Fingers in a cloth lift the hot lid of a kettle by this part.

- It stands on the flat middle of a copper lid, 0.8 mm thick; heights are from that face.
- An M3 x 25 countersunk screw (90 degree head, 5.5 mm across) passes down through it and the lid into a 2.4 mm nut. The head must not stand proud, and the nut must be fully engaged.
- The kettle's handle passes 80 mm above the lid. At least 50 mm of that stays free for the hand.
- Pull: up to 10 N, with wet or clumsy fingers.
- It is outside the kettle and never touches the water.
- Quantity: 400 a year, at low cost.

Low cost and a round shape point to turning from bar in one chucking. C360 brass cuts freely. It contains lead, which is acceptable only because the knob stays outside the kettle.

A 15 mm ball on a narrower waist lets the fingers hook under it, so the pull does not depend on friction. The waist is a little over 9 mm, rounded at 1 mm so that a round-nosed tool can enter. Below it the foot flares to 12 mm and spreads the clamping force on the thin lid.

The knob is 20 mm high. With lid and nut that takes up 23.2 mm of the 25 mm screw, so the nut is fully engaged, and 60 mm stays free under the handle. The ball's top is cut flat and countersunk to 6.3 mm, which sinks the screw head. The hole is 3.2 mm. The metal is left bare, so it gets hot.

The model, in CadQuery:

```python
"""Knob."""

import cadquery as cq

KNOB_H, BALL_D, BALL_Z = 20, 15, 13.5
KNOB_FOOT_D, WAIST_D, WAIST_R = 12, 9, 1
SINK_D = 6.3
SCREW_HOLE_D = 3.2

top = (((BALL_D / 2) ** 2 - (KNOB_H - BALL_Z) ** 2) ** 0.5, KNOB_H)
waist = (WAIST_D / 2, BALL_Z - (BALL_D**2 - WAIST_D**2) ** 0.5 / 2)
foot = (KNOB_FOOT_D / 2, 0)

# half section, with the waist between ball and foot rounded
side = (
    cq.Sketch()
    .arc(top, (BALL_D / 2, BALL_Z), waist)
    .segment(waist, foot)
    .segment(foot, (0, 0))
    .segment((0, 0), (0, KNOB_H))
    .segment((0, KNOB_H), top)
    .assemble()
    .vertices(cq.selectors.NearestToPointSelector((*waist, 0)))
    .fillet(WAIST_R)
    .reset()
)

knob = (
    cq.Workplane("XZ")
    .placeSketch(side)
    .revolve(360, (0, 0, 0), (0, 1, 0))
    .faces(">Z")
    .workplane(origin=(0, 0, KNOB_H))
    .cskHole(SCREW_HOLE_D, SINK_D, 90)
)

result = knob
```
